We need the beam that ties the two track units of a robot chassis together; two are used per chassis, 300 a year.

Measure x from the beam's middle. It lies on a flat belly plate, held by M4 screws from below at x ±63 and ±170. At +63 a cable clip's M4 screw also enters from above. Angle cleats on the track units rest on top, their undersides 16 mm above the belly plate, with M5 screws from above at ±187.24 and ±200.24. The cleats' upright faces stand at ±215.24. Battery and electronics also sit on top, with M5 screws at ±122 and ±154. All screws are in one line.

Worst load: 137 N at mid-length, with the tracks supporting the chassis at x ±245. The beam gets wet.

Every interface is a screw in one vertical row between two flat faces, so a plain rectangular bar does the job. It is sawn from 12 × 16 mm 6061-T6 flat bar to 430.48 mm, the distance between the cleats, then drilled and tapped in a jig and anodised.

The 16 mm side stands upright to meet the cleats and gives the bending depth. At the M4 holes at ±63 the moment is 68.5 N × 182 mm = 12.5 N m. The 8 mm left beside the hole then sees 37 MPa, which leaves ample room for bumps. The 12 mm width keeps 3.5 mm of metal on each side of an M5 thread.

All twelve holes are tapped right through. That needs no depth control, lets the anodising acid rinse out, and lets the belly screw and the clip screw share the hole at +63 from opposite ends. The holes don't drain on the chassis: the belly plate covers the M5 holes from below, and the belly screws plug the M4 ones. The anodising inside them has to stand the water that creeps in.

The part in FreeCAD (millimetres):

```python
"""Cross bar."""

import FreeCAD as App
import Part
from FreeCAD import Vector

SIDES = {"left": 1, "right": -1}
TRACK_X = 245
PLATE_T = 4.76  # the stock plate nearest to 5
PLATE_IN = 21
PLATE_OUT = PLATE_IN + PLATE_T
FRAME_X = TRACK_X - PLATE_OUT
BAR_W = 12
BAR_H = 16
BAR_SCREW_X = (-170, -63, 63, 170)
CLEAT_T = 4
CLEAT_SCREWS = (19, 32)
BAR_END = FRAME_X - CLEAT_T
BAY_X = 138
BAY_PITCH = 32
CLEAT_SCREW_X = [FRAME_X - reach for reach in CLEAT_SCREWS]
BAR_MOUNT_X = [s * x for s in SIDES.values() for x in (BAY_X - BAY_PITCH / 2, BAY_X + BAY_PITCH / 2, *CLEAT_SCREW_X)]

bar = Part.makeBox(2 * BAR_END, BAR_W, BAR_H, Vector(-BAR_END, -BAR_W / 2, -BAR_H / 2))
for thread, places in ((4, BAR_SCREW_X), (5, BAR_MOUNT_X)):
    for x in places:
        bar = bar.cut(Part.makeCylinder(thread / 2, BAR_H + 2, Vector(x, 0, -BAR_H / 2 - 1)))

result = bar
Part.show(result)
```
